Cables up to 12 mm thick climb the rear edge of each overhead guard post on a forklift, and a flat cover hides them from the side; a truck has two, so 80 are made a year. The post is 25 mm thick. Its rear edge leans back 2.7° from upright below a knee and 15.7° above it, blended with a 2,200 mm radius, and the cover runs from 310 mm below the knee to 340 mm above. From the point where the two straight edges would meet, the post's side has M4 threads at 21 mm forward and 275 mm down, 6 mm back at the same height, and 80 mm back and 315 mm up. A 2 mm strip, set at right angles to the cover, closes the rear with its outer face 16 mm behind the post's edge.

The cover only keeps hands and knocks off the cables, so 2 mm DC01 sheet is enough. It stays flat, which lets one laser-cut blank serve left and right.

It is 32 mm wide and follows the post's edge at its middle. The rear 16 mm bridges the cables and ends flush with the closing strip, leaving 14 mm clear for the 12 mm cable. The front 16 mm lies on the post, with the screws near its middle, about 8 mm from the edge.

Three 4.5 mm holes give the M4 screws some play for the welded post. The strip is welded on before powder-coating, and the pair comes off with three screws when a cable has to be changed.

The model, in FreeCAD:

```python
"""Post cover. A strip over the post's rear edge; the roof's cables run behind it.

x points to the truck's rear and z up from the floor; the post's two straight edges would meet at x = 412, z = 1650. y = 0 is the middle of the sheet.
"""

import math
import FreeCAD as App
import Part
from FreeCAD import Vector

CLEAR = {3: 3.4, 4: 4.5, 5: 5.5, 6: 6.6, 8: 9, 10: 11, 12: 13.5, 16: 17.5}
BODY_FRONT = 113
GUARD_JOINT = 960
POST_BACK = [(392, 1230), (412, 1650, 2200), (536, 2092, 85)]  # the post's rear edge
POST_COVER_Z, POST_COVER_W, POST_COVER_T, POST_COVER_SCREWS = (1340, 1990), 32, 2, [(391, 1375), (418, 1650), (492, 1965)]


def band(width, foot, knee, head):
    """A strip along a middle line that bends towards +x; the knee's third number is its inside radius."""
    radius = knee[2] + width / 2
    foot, knee, head = [Vector(c[0], 0, c[1]) for c in (foot, knee, head)]
    before, after = (knee - foot).normalize(), (head - knee).normalize()
    out_before, out_after = Vector(-before.z, 0, before.x), Vector(-after.z, 0, after.x)
    leg = radius * math.tan(before.getAngle(after) / 2)
    centre = knee - before * leg - out_before * radius
    out_knee = (knee - centre).normalize()

    def side(offset):
        r = radius + offset
        return [
            foot + out_before * offset,
            centre + out_before * r,
            centre + out_knee * r,
            centre + out_after * r,
            head + out_after * offset,
        ]

    left, right = side(width / 2), side(-width / 2)
    edges = [
        Part.LineSegment(left[0], left[1]),
        Part.Arc(left[1], left[2], left[3]),
        Part.LineSegment(left[3], left[4]),
        Part.LineSegment(left[4], right[4]),
        Part.LineSegment(right[4], right[3]),
        Part.Arc(right[3], right[2], right[1]),
        Part.LineSegment(right[1], right[0]),
        Part.LineSegment(right[0], left[0]),
    ]
    return Part.Face(Part.Wire([e.toShape() for e in edges]))


def holes(diameter, *places):
    return [
        Part.makeCylinder(diameter / 2, 2 * POST_COVER_T, Vector(x, -POST_COVER_T, z), Vector(0, 1, 0))
        for x, z in places
    ]


foot, (knee_x, knee_z, radius), head = POST_BACK
strip = band(POST_COVER_W, foot, (knee_x, knee_z, radius - POST_COVER_W / 2), head[:2])
strip.translate(Vector(0, -POST_COVER_T / 2, 0))
part = strip.extrude(Vector(0, POST_COVER_T, 0))

window = Part.makeBox(
    GUARD_JOINT - BODY_FRONT,
    2 * POST_COVER_T,
    POST_COVER_Z[1] - POST_COVER_Z[0],
    Vector(BODY_FRONT, -POST_COVER_T, POST_COVER_Z[0]),
)
part = part.common(window)
part = part.cut(holes(CLEAR[4], *POST_COVER_SCREWS))

result = part
Part.show(result)
```
